Please design the large gear of a toy drone's rotor drive, 6 to 1. Its partner is a nylon pinion with 11 teeth, module 0.3, 20° pressure angle and profile shift +0.35, at 11.55 mm centres.

Take the underside of the lower bush's flange, 3.8 mm across, as z = 0 on the rotor axis. The pinion's teeth run from z = −6.2 to −2.7. The motor's holder comes down to z = −2.6 above the mesh, and the housing's floor parts rise to z = −5.8. A knurled steel shaft end, 1.3 mm across, is pressed in from above to z = −4.1 and must stop there by itself. Your upper face stands at z = −0.15, midway in 0.3 mm of end float; in flight it rises to run against the bush, and it passes on 0.4 N of lift.

The gear runs at up to 6,350 rpm with 4.5 mN m, and sees 24 mN m for an instant if the rotor is blocked. Backlash should be near 0.07 mm. It is spun up and slowed constantly, so keep it light. 800,000 a year.

Six times 11 gives 66 teeth, and a shift of −0.35 balances the pinion's at standard centres. The tip circle is then 20.2 mm. Acetal suits it: it slides well on nylon and bronze, and moulds fine teeth in one shot. The worst tooth load is 24 / 9.9 = 2.4 N, carried on a 1.8 mm face that lies wholly within the pinion's.

The hub rises past the teeth to meet the bush. Its 1.25 mm bore is 0.05 under the shaft and 3.95 mm deep, with a 0.8 mm floor. The shaft bottoms on that floor, which sets the hub's height against the bush without a gauge.

To save weight the web is 0.8 mm thick, with six 4.4 mm holes that leave 1.2 mm between them. The teeth are thinned for nearly all of the backlash, since the small pinion has less to spare. Their upper ends are chamfered to slide into mesh.

The part in CadQuery (millimetres):

```python
"""Main gear. The shaft is pressed down to the floor of its blind bore, which sets the end float.

The part stands on z = 0, the underside of its teeth, which is z = -4.9 in the brief. GEAR_Z, SHAFT_Z, CARRIER_Z and GEAR_TOP
are heights from the housing's seam, 1.6 above the brief's z = 0.
"""

import math
import cadquery as cq

DRAFT = 1
LEAD_IN = 0.3
MODULE = 0.3
GEAR_TEETH = 66
SHIFT = 0.35
BACKLASH = 0.07
DEDENDUM = 1.4
GEAR_Z, GEAR_FACE, GEAR_HUB_D, GEAR_WEB, GEAR_RIM_D = -6.5, 1.8, 3.4, 0.8, 17.2
GEAR_HOLES, GEAR_HOLE_D, GEAR_HOLE_R = 6, 4.4, 5.6
PRESS = 0.05
CARRIER_Z = -1.2
FLANGE_T = 0.4
END_FLOAT = 0.3
GEAR_TOP = CARRIER_Z - FLANGE_T - END_FLOAT / 2
KNURL_D = 1.3
SHAFT_Z = GEAR_Z + GEAR_WEB


def tan(degrees):
    return math.tan(math.radians(degrees))


def pillar(d, z0, z1, draft=DRAFT):
    """A round boss or hole, d across at z0, that widens toward z1."""
    radii = [d / 2, d / 2 + abs(z1 - z0) * tan(draft)][:: 1 if z1 > z0 else -1]
    return cq.Workplane(obj=cq.Solid.makeCone(*radii, abs(z1 - z0), pnt=cq.Vector(0, 0, min(z0, z1))))


def gear_outline(teeth, shift, share):
    """Involute teeth of 20 degrees, the first on +x, thinned by their share of the backlash."""
    pitch, pressure = MODULE * teeth / 2, math.radians(20)
    base, tip, root = pitch * math.cos(pressure), pitch + MODULE * (1 + shift), pitch - MODULE * (DEDENDUM - shift)
    thick = MODULE * (math.pi / 2 + 2 * shift * math.tan(pressure)) - BACKLASH * share

    def polar(r, angle):
        return r * math.cos(angle), r * math.sin(angle)

    def flank(r, side, turn):
        roll = math.acos(min(base / r, 1))
        angle = side * (thick / (2 * pitch) + math.tan(pressure) - pressure - math.tan(roll) + roll)
        return polar(r, turn + angle)

    radii, step = [root + (tip - root) * k / 4 for k in range(5)], 2 * math.pi / teeth
    outline = cq.Workplane("XY").moveTo(*flank(root, -1, 0))
    for k in range(teeth):
        turn = k * step
        outline = (
            outline.spline([flank(r, -1, turn) for r in radii[1:]], includeCurrent=True)
            .threePointArc(polar(tip, turn), flank(tip, 1, turn))
            .spline([flank(r, 1, turn) for r in radii[-2::-1]], includeCurrent=True)
            .threePointArc(polar(root, turn + step / 2), flank(root, -1, turn + step))
        )
    return outline.close()


def tooth_ends(teeth, shift, end, back, depth):
    """What a blank keeps when the teeth are chamfered at that end, so that they slide into mesh."""
    tip_d = MODULE * (teeth + 2 + 2 * shift)
    return pillar(tip_d - 2 * depth, end, back, 45)


recess, top = (GEAR_FACE - GEAR_WEB) / 2, GEAR_TOP - GEAR_Z
bore_d = KNURL_D - PRESS
holes = (
    cq.Workplane("XY")
    .polarArray(GEAR_HOLE_R, 0, 360, GEAR_HOLES)
    .circle(GEAR_HOLE_D / 2)
    .extrude(GEAR_FACE)
)
gear = (
    gear_outline(GEAR_TEETH, -SHIFT, 0.9)
    .extrude(GEAR_FACE)
    .intersect(tooth_ends(GEAR_TEETH, -SHIFT, GEAR_FACE, 0, LEAD_IN))
    .cut(pillar(GEAR_RIM_D, recess, 0, 10))
    .cut(pillar(GEAR_RIM_D, GEAR_FACE - recess, GEAR_FACE, 10))
    .union(pillar(GEAR_HUB_D, top, GEAR_FACE / 2))
    .union(pillar(GEAR_HUB_D, 0, GEAR_FACE / 2))
    .cut(holes)
    .faces(">Z")
    .workplane(origin=(0, 0, top))
    .cskHole(bore_d, bore_d + 2 * LEAD_IN * tan(25), 50, depth=top - (SHAFT_Z - GEAR_Z))
)

result = gear
```
